- Stops a steering arm at 34° from straight ahead, 2° past its working range. One is needed at each side, 200 a year.
- Datum: the arm's pivot axis, and the underside of a 6.35 steel plate above the arm, in mm.
- The arm is 24 wide where it should touch, 46 from the pivot. It swings between 14 and 22 below the plate.
- The post is held by the plate alone. Nothing may stand above the plate, where a gearbox lies.
- A screw head, 10 across, sits under the plate 26.5 to the side of the pivot and 26.5 ahead of it.
- Load: 1.2 kN sideways from the arm, applied suddenly.
- Wet and dirty.

A round post touches the arm's straight side along a line whichever way it is turned, so it needs no alignment. Its centre lies 12 + 8 = 20 mm from the arm's middle line in the stopped position, which puts it 42.3 mm to the side and 27 mm ahead of the pivot. That leaves 2.8 mm to the screw head.

The diameter is 16 mm. The blow lands about 18 mm below the plate: 1,200 × 18 / 402 mm³ = 54 MPa. S235 keeps a fourfold margin for the sudden hit.

The length is 28 mm. The post goes through the plate, ends flush with its top and reaches 21.6 mm below, which covers nearly the arm's full thickness. It is bright bar sawn to length and welded to the plate from below, since a bead on top would lift the gearbox. A 3 mm fillet all round would run 0.2 mm into the screw head, so the 8 mm of the post's rim that face the head stay unwelded. The rest of the seam sees about 85 MPa, or 170 MPa if the sudden hit doubles it; a fillet on S235 may bear 208 MPa. A thread or shoulder would add turning and could work loose under repeated blows.

The model, in build123d:

```python
"""Stop post. The origin is on the post's own axis, at its top end: z = 0 is the plate's top, 6.35 above the underside that the brief measures from."""

from build123d import *

Z = Vector(0, 0, 1)
ON_BASE = (Align.CENTER, Align.CENTER, Align.MIN)


def at(point, up=Z, x=None):
    return Location(Plane(Vector(point), x_dir=x, z_dir=up) if x else Plane(Vector(point), z_dir=up))


def rod(d, start, way, length, mode=Mode.ADD):
    with Locations(at(start, way)):
        Cylinder(d / 2, length, align=ON_BASE, mode=mode)


def disc(d, z0, z1, x=0, y=0, mode=Mode.ADD):
    rod(d, (x, y, z0), Z, z1 - z0, mode)


POST_D = 16
POST_L = 28

with BuildPart() as part:
    disc(POST_D, -POST_L, 0)

result = part.part
```
